- Carries a belt pulley outside a robot's shoulder and turns the reducer inside it.
- Datum: the reducer's output face, outwards positive.
- The reducer's input is a blind 20 mm bore with a 6 mm keyway. It begins at −3 and is 29.5 deep, with an M5 thread in its floor.
- On the way out the shaft passes a ring with a 26 mm bore.
- Pulley: bore 20 with a 6 mm keyway, from 17 to 32. A set screw holds it on the key.
- Everything is fitted and removed from the pulley's side.
- 5 Nm at up to 4,700 rpm; the belt pulls sideways with about 300 N.
- 60 a year.

The shaft can only be reached from outside, so it slips into the reducer and a long M5 screw through its middle draws it home. A 5.5 mm bore makes way for that screw.

It is turned from C45, 62.5 long. Both ends are a sliding fit for 20 mm. Between them a 23 mm collar, 20 long, stops against the reducer's input at one end and places the pulley at the other. It passes the ring with 1.5 mm all round.

Each end has a seat for a key 12 long. At 5 Nm the key presses with 500 N on 6 straight millimetres, 2.5 high, or 33 MPa. The belt's 300 N acts 27.5 mm outside the reducer and bends the 20 mm section with about 11 MPa. The outer end stops 1.5 mm inside the pulley.

CAD program (FreeCAD, mm):

```python
"""J2 shaft. Its inner end is z = 0, 32 mm inside the reducer's output face; z points outwards."""

import FreeCAD as App
import Part
from FreeCAD import Vector

CLEAR = {3: 3.4, 4: 4.5, 5: 5.5, 6: 6.6, 8: 9, 10: 11, 12: 13.5}
PARALLEL_KEY = {8: (3, 1.2), 10: (3, 1.2), 14: (5, 2), 19: (6, 2.5), 20: (6, 2.5), 22: (6, 2.5)}  # DIN 6885 by the shaft: width, height above it
LEAD_IN = 0.5
SLIP = 0.04
SERVO_NOSE = 23
GEAR_BORE, GEAR_SEAT = 20, 29
WAVE_SUNK = 3
INPUT_SCREW = {20: 5, 10: 3}  # by the bore
PULLEY_WIDTH = 15
KEY_LENGTH = {8: 8, 10: 8, 14: 12, 19: 25, 20: 12}  # by the shaft
J2_FACE = 63
TURRET_WEB = 72


def input_shaft(bore, seat, reach, pulley_width):
    """It slips into the wave generator over a key and is drawn home by a screw through its middle; the pulley ends reach outside the output face."""
    fit = bore - SLIP / 2
    outside = [(fit, seat), (bore + 3, reach - pulley_width + WAVE_SUNK), (fit, pulley_width - 1.5)]
    return outside, CLEAR[INPUT_SCREW[bore]]


def spun(points):
    """A solid of revolution about z through (radius, z)."""
    corners = [Vector(r, 0, z) for r, z in points]
    profile = Part.Face(Part.makePolygon(corners + corners[:1]))
    return profile.revolve(Vector(0, 0, 0), Vector(0, 0, 1), 360)


def parallel_key(d, middle, length):
    """A round-ended key on the +x side of a shaft, or its seat."""
    width, rise = PARALLEL_KEY[d]
    x, r = d / 2 + rise, width / 2
    low, high = middle - length / 2 + r, middle + length / 2 - r
    a, b = Vector(x, -r, low), Vector(x, r, low)
    c, e = Vector(x, r, high), Vector(x, -r, high)
    outline = Part.Wire([
        Part.Arc(a, Vector(x, 0, low - r), b).toShape(),
        Part.LineSegment(b, c).toShape(),
        Part.Arc(c, Vector(x, 0, high + r), e).toShape(),
        Part.LineSegment(e, a).toShape(),
    ])
    return Part.Face(outline).extrude(Vector(-width, 0, 0))


def stepped(steps, inside=False):
    """(radius, z) along steps, with a chamfer at both ends."""
    points, z = [], 0
    for d, length in steps:
        points += [(d / 2, z), (d / 2, z + length)]
        z += length
    size = 0.3 if inside else LEAD_IN
    edge = size if inside else -size
    first, last = points[0][0], points[-1][0]
    return [(first + edge, 0), (first, size), *points[1:-1], (last, z - size), (last + edge, z)]


def keyseat_of(outside, step):
    """The key on a step: the shaft's size, and the key's middle and length."""
    d, length = outside[step]
    return round(d), sum(length for _, length in outside[:step]) + length / 2, KEY_LENGTH[round(d)]


def make_j2_shaft():
    outside, hole = input_shaft(GEAR_BORE, GEAR_SEAT, TURRET_WEB + SERVO_NOSE - J2_FACE, PULLEY_WIDTH)
    total = sum(length for _, length in outside)
    bore = stepped([(hole, total)], inside=True)
    piece = spun(stepped(outside) + bore[::-1])
    return piece.cut([parallel_key(*keyseat_of(outside, step)) for step in (0, 2)])


result = make_j2_shaft()
Part.show(result)
```
